In a random-orbital sander this part turns the motor's rotation into a 5 mm orbit of the pad, at up to 10,000 rpm, without shaking the robot that holds it. Heights count down from the shoulder on the motor's shaft.

The shaft is 10 mm across and 9 mm long below that shoulder, with a 3 × 3 × 6 mm key and an M4 thread in its end. Peak torque is 0.3 Nm. The pad hangs on a bearing 32 mm across and 15.9 mm wide, whose lower face lies 32.5 mm down. The pad's spindle, with a circlip round it, stands 2.6 mm above the bearing, to 14 mm down. Pad, disc, spindle and bearing weigh about 190 g together, centred about 37 mm down. The bearing must come out for service.

The motor's mounting plate and the top of a fixed hood leave a radius of 15 mm round the motor's axis down to 8.5 mm. From there the hood leaves 23.5 mm down to 22 mm, and 41.5 mm below that, but the heads of its four screws hang down to 10.2 mm, between 17 and 23 mm from the axis. The pad's top lies at 39.5 mm. Fine dust passes close by. 500 a year.

Unbalanced, the orbiting mass would pull with about 870 N at full speed, so balance shapes this part. I make it of C45 steel, dense enough for a compact counterweight, and turn it about the bearing's axis. The shaft's bore is then set off by 2.5 mm. The hub round it, 24 mm across, sweeps a radius of 14.5 mm and clears the mounting plate by 0.5 mm. The wider body starts 10.8 mm down, just under the hood's screw heads.

The body, 38 mm across, weighs about 125 g before the shaft's bore is cut, and orbits too. With the pad's side that makes 315 g × 2.5 mm = 790 g·mm. Opposite the throw stands half a rim, 58 mm across and 10 mm high, of about 51 g at 15 mm: 770 g·mm. Its middle lies 28.5 mm down, level with the common centre of all that orbits, so almost no rocking couple remains. The other half is milled away, with 6 mm radii at the cutter's run-out.

The bearing sits between a ledge and a circlip groove, so it comes out without damage. Above the ledge, a recess 28 mm across clears the spindle's end by 0.5 mm. A keyway takes the torque, and a countersunk M4 screw through the 3.5 mm floor pulls the hub against the shoulder.

The model, in OpenSCAD:

```openscad
// Eccentric. Keyed to the motor's shaft and screwed against its shoulder. The half rim lies in the plane of all that orbits, so it balances force and couple.

$fn = 96;
eps = 0.01;

LEAD_IN = 0.5;
SCREW = 4;
CLEARANCE = 4.5;
SUNK = 0.3;  // countersunk heads lie this far under the face
SANDER_SHAFT_R = 5;
SANDER_SHAFT = 9;
KEY = 3;
KEYWAY_DEPTH = 8;
THROW = 2.5;
ECCENTRIC_HUB_R = 12;
ECCENTRIC_HUB = 10.8;
ECCENTRIC_R = 19;
ECCENTRIC = 35.5;
ECCENTRIC_ROOF = 13.5;
ECCENTRIC_LEDGE = 16.6;
// the counterweight, half a rim opposite the throw
WEIGHT_R = 29;
WEIGHT_TOP = 23.5;
WEIGHT = 10;
WEIGHT_END_R = 6;
PAD_BEARING_D = 32;
PAD_BEARING = 15.9;
BORE_CLIP = [33.7, 1.2];

// About the pad bearing's axis. The bearing's outer ring lies between the ledge and a circlip.
module eccentric_profile() {
    seat = PAD_BEARING_D / 2;
    clip = -ECCENTRIC_LEDGE - PAD_BEARING;
    clip_end = clip - BORE_CLIP[1] - 0.1;
    polygon([
        [0, -ECCENTRIC_ROOF],
        [seat - 2, -ECCENTRIC_ROOF],
        [seat - 2, -ECCENTRIC_LEDGE],
        [seat, -ECCENTRIC_LEDGE],
        [seat, clip],
        [BORE_CLIP[0] / 2, clip],
        [BORE_CLIP[0] / 2, clip_end],
        [seat, clip_end],
        [seat, -ECCENTRIC + LEAD_IN],
        [seat + LEAD_IN, -ECCENTRIC],
        [ECCENTRIC_R - LEAD_IN, -ECCENTRIC],
        [ECCENTRIC_R, -ECCENTRIC + LEAD_IN],
        [ECCENTRIC_R, -ECCENTRIC_HUB - 1],
        [ECCENTRIC_R - 1, -ECCENTRIC_HUB],
        [ECCENTRIC_HUB_R, -ECCENTRIC_HUB],
        [ECCENTRIC_HUB_R, -LEAD_IN],
        [ECCENTRIC_HUB_R - LEAD_IN, 0],
        [0, 0]
    ]);
}

module counterweight() {
    translate([0, 0, -WEIGHT_TOP - WEIGHT])
        linear_extrude(WEIGHT)
            difference() {
                circle(WEIGHT_R);
                circle(ECCENTRIC_R - 1);  // reaches into the wall
                translate([0, -WEIGHT_R - 1])
                    square([WEIGHT_R + 1, 2 * WEIGHT_R + 2]);
                // the cutter's run-out
                for (side = [-1, 1])
                    hull()
                        for (k = [1, 3])
                            translate([0, side * (ECCENTRIC_R + k * WEIGHT_END_R)])
                                circle(WEIGHT_END_R);
            }
}

module shaft_bore() {
    translate([0, 0, -SANDER_SHAFT - 1])
        cylinder(r = SANDER_SHAFT_R, h = SANDER_SHAFT + 1 + eps);
    translate([0, 0, -0.3])
        cylinder(r1 = SANDER_SHAFT_R, r2 = SANDER_SHAFT_R + 0.3 + eps, h = 0.3 + eps);
}

module keyway() {
    translate([0, 0, -KEYWAY_DEPTH])
        linear_extrude(KEYWAY_DEPTH + eps)
            hull()
                for (x = [-KEY / 2, KEY / 2])
                    translate([x, 0])
                        circle(d = KEY);
}

// A countersunk clearance hole, upwards from the roof; it ends in the drill's point.
module screw_hole() {
    r = CLEARANCE / 2;
    sink = 2.24 * SCREW + 2 * SUNK;
    depth = ECCENTRIC_ROOF - SANDER_SHAFT + 0.5;
    rotate_extrude()
        polygon([
            [0, -1],
            [sink / 2 + 1, -1],
            [r, sink / 2 - r],
            [r, depth],
            [0, depth + 0.6 * r]
        ]);
}

difference() {
    union() {
        rotate_extrude()
            eccentric_profile();
        counterweight();
    }
    translate([-THROW, 0, 0])
        shaft_bore();
    translate([SANDER_SHAFT_R - THROW, 0, 0])
        keyway();
    translate([-THROW, 0, -ECCENTRIC_ROOF])
        screw_hole();
}
```
